A driverless tow vehicle carries a 10.5 kg battery centred 226 mm behind its drive axle. This part balances it from the front: at least 6 kg, centred at least 200 mm ahead of the axle. It lies on a steel floor plate, dry and indoors. Seen from the vehicle's front, and measured from its centre line and axle, the plate has two M6 threads 30 left, at 165 and 305 ahead. Two castor bolts with nuts, 15 across and 15 high, stand 40 right, at 230 and 290 ahead. Free space runs from 92 left to 112 right, from 131 to 330 ahead, and 32 up, fixings included. Fifty are needed a year.

The space is low, so the mass has to come from a dense, cheap material that fills the floor area. I take S235 plate, 25 mm thick: with a 6 mm screw head on top it reaches 31 of the 32 allowed. A block of 192 × 188 mm weighs 6.9 kg and has its middle 234 ahead of the axle. The two castor nuts fall inside that outline. Rather than notch the block, I cut a 25 mm hole over each, which leaves 5 mm round the nut and costs only 0.2 kg. Laser cutting gives the outline, with 10 mm corners, and those holes in one step. The two 6.6 mm screw holes are drilled afterwards, since they are narrow for their depth. Powder coating keeps rust off.

The part in FreeCAD (millimetres):

```python
"""Counterweight."""

import FreeCAD as App
import Part
from FreeCAD import Vector

CASTER_XS = (-140, 80)
CASTER_Y = 260
CASTER_BOLTS = (80, 60)
WEIGHT_AT, WEIGHT, WEIGHT_SCREWS = (10, -234), (192, 188, 25), [(-30, -165), (-30, -305)]  # balances the battery about the drive axle
CLEAR = {3: 3.4, 4: 4.5, 5: 5.5, 6: 6.6, 8: 9}
SIGNS = (-1, 1)


def moved(points, by):
    return [(x + by[0], y + by[1]) for x, y in points]


def corners(x, y):
    return [(sx * x, sy * y) for sx in SIGNS for sy in SIGNS]


def hole(shape, d, z0, z1, at):
    return shape.cut([Part.makeCylinder(d / 2, z1 - z0, Vector(x, y, z0)) for x, y in at])


def pad(size, z0, z1, at, r):
    """A rectangle with corner radius r, extruded from z0 to z1."""
    box = Part.makeBox(size[0], size[1], z1 - z0, Vector(at[0] - size[0] / 2, at[1] - size[1] / 2, z0))
    upright = [e for e in box.Edges if abs(e.Vertexes[0].Z - e.Vertexes[-1].Z) > 1e-6]
    return box.makeFillet(r, upright)


CASTER_PATTERN = corners(CASTER_BOLTS[0] / 2, CASTER_BOLTS[1] / 2)
CASTER_HOLES = [p for x in CASTER_XS for p in moved(CASTER_PATTERN, (x, -CASTER_Y))]

t = WEIGHT[2]
part = pad(WEIGHT[:2], 0, t, WEIGHT_AT, r=10)
part = hole(part, t, 0, t, [(x, y) for x, y in CASTER_HOLES if abs(x - WEIGHT_AT[0]) < WEIGHT[0] / 2])  # over the castor's nuts
part = hole(part, CLEAR[6], 0, t, WEIGHT_SCREWS)

result = part
Part.show(result)
```
